- Holds the free edge of a stowed solar panel down to a rover's deck until a pin is drawn, once.
- Datum: the panel's underside on the post's axis; distances run down, square to the panel.
- A steel stiffener, 7 mm wide and 2.5 mm thick, lies under the panel's edge, with a 3.2 mm hole on the axis. An M3 screw comes through from above and ends at 6.4 mm.
- Release pin: 2.5 mm, crosses the axis at 31.25 mm, in the direction across the stiffener but tilted 5.5° from the panel's plane, falling away from the panel toward its hinge. It must enter without hand alignment.
- Below the panel, two folded wings leave a slot 7 mm wide, at right angles to the stiffener. Further down is a 6 mm guide bore, square to the pin and so 5.5° off the post's axis, which starts at 28.6 mm and is closed at 35 mm; a switch button in its floor must be held down at about 34.4 mm.
- Pull: 53 N stowed, about 80 N at launch. The pin must slide out easily under load, in vacuum.
- 4 a year.

The post is turned from stainless 303, which cuts well and needs no plating. The shank is 5 mm, loose in its 6 mm guide, and ends at 34.3 mm, where it holds the switch button down. The guide's tilt takes up about half of the 1 mm of play.

The head is 11 mm across, to span the stiffener, but milled to 5.2 mm thick so that it passes between the wings with 0.9 mm a side. A slot 7.2 mm wide makes its top a fork. The screw pulls the slot's floor against the stiffener, and the two cheeks stop the post from turning, so the eye stays in line with the pin. But the fork also fits half a turn round, where the eye lies 11° off the pin, which would then need a 3.5 mm hole and can't enter. So a drill spot, 1 mm wide and 0.5 mm deep, marks the outside of the cheek above the eye's lower end. That cheek goes toward the panel's hinge.

The eye is 3.2 mm for a 2.5 mm pin, which allows for misalignment, and is drilled 5.5° off square to lie along the pin. Its centre is at 30.9 mm, 0.35 mm above the pin's, so that its lower edge bears on the pin and the panel can't lift. The metal left beside it is 4.8 mm², so 80 N gives 17 MPa. The eye is reamed and PTFE-coated, because friction there decides how hard the pin is to draw.

The model, in FreeCAD:

```python
"""Latch post. The origin is the brief's datum, but Z runs up, so depths are negative. The screw draws the floor of its fork onto the stiffener (SPAR), and the cheeks clock it. The reamed, PTFE-coated eye lies along the release pin."""

import FreeCAD as App
import Part
from FreeCAD import Vector

ARRAY_DROP = 5.5
SPAR = (168, 7, 2.5)
LATCH_D = 5
LATCH_HEAD = (11, 5)
LATCH_FLATS = 5.2
LATCH_FORK = 2
LATCH_L = 34.3
LATCH_EYE = 30.9
EYE_D = 3.2
SPOT = (1, 0.5)
PITCH = {2: 0.4, 2.5: 0.45, 3: 0.5, 4: 0.7}
DOWN = Vector(0, 0, -1)


def turned(outside):
    """Revolves a profile of (radius, z) about Z."""
    points = [(0, outside[0][1])] + outside + [(0, outside[-1][1])]
    wire = Part.makePolygon([Vector(r, 0, z) for r, z in points + points[:1]])
    return Part.Face(wire).revolve(Vector(0, 0, 0), Vector(0, 0, 1), 360)


def block(length, width, z0, z1):
    return Part.makeBox(length, width, z1 - z0, Vector(-length / 2, -width / 2, z0))


def drilled(mouth, along, d, depth):
    return Part.makeCylinder(d / 2, depth, mouth, along)


def tapped(mouth, along, d, depth):
    """Blind threads; the core hole goes three pitches further."""
    thread = drilled(mouth, along, d, depth)
    return thread.fuse(drilled(mouth, along, d - PITCH[d], depth + 3 * PITCH[d]))


LATCH_TOP, LATCH_THREAD = LATCH_FORK - SPAR[2], 7
LATCH_POST = [(LATCH_D / 2 - 0.6, -LATCH_L), (LATCH_D / 2, 0.6 - LATCH_L), (LATCH_D / 2, -LATCH_HEAD[1]), (LATCH_HEAD[0] / 2, -LATCH_HEAD[1]), (LATCH_HEAD[0] / 2, LATCH_TOP)]
EYE_WAY = App.Rotation(Vector(1, 0, 0), -ARRAY_DROP).multVec(Vector(0, 1, 0))
EYE_MOUTH = Vector(0, 0, -LATCH_EYE) - EYE_WAY * (LATCH_D / 2 + 0.2)

post = turned(LATCH_POST)
post = post.common(block(LATCH_FLATS, 2 * LATCH_HEAD[0], -LATCH_L, 0))
post = post.cut(tapped(Vector(0, 0, LATCH_TOP), DOWN, 3, LATCH_THREAD))
post = post.cut(block(LATCH_HEAD[0], SPAR[1] + 0.2, -SPAR[2], 0))
post = post.cut(drilled(EYE_MOUTH, EYE_WAY, EYE_D, 2 * LATCH_D))
post = post.cut(drilled(Vector(0, LATCH_HEAD[0] / 2 + 0.2, (LATCH_TOP - SPAR[2]) / 2), Vector(0, -1, 0), SPOT[0], SPOT[1] + 0.2))  # this cheek goes toward the panel's hinge

result = post.removeSplitter()
Part.show(result)
```
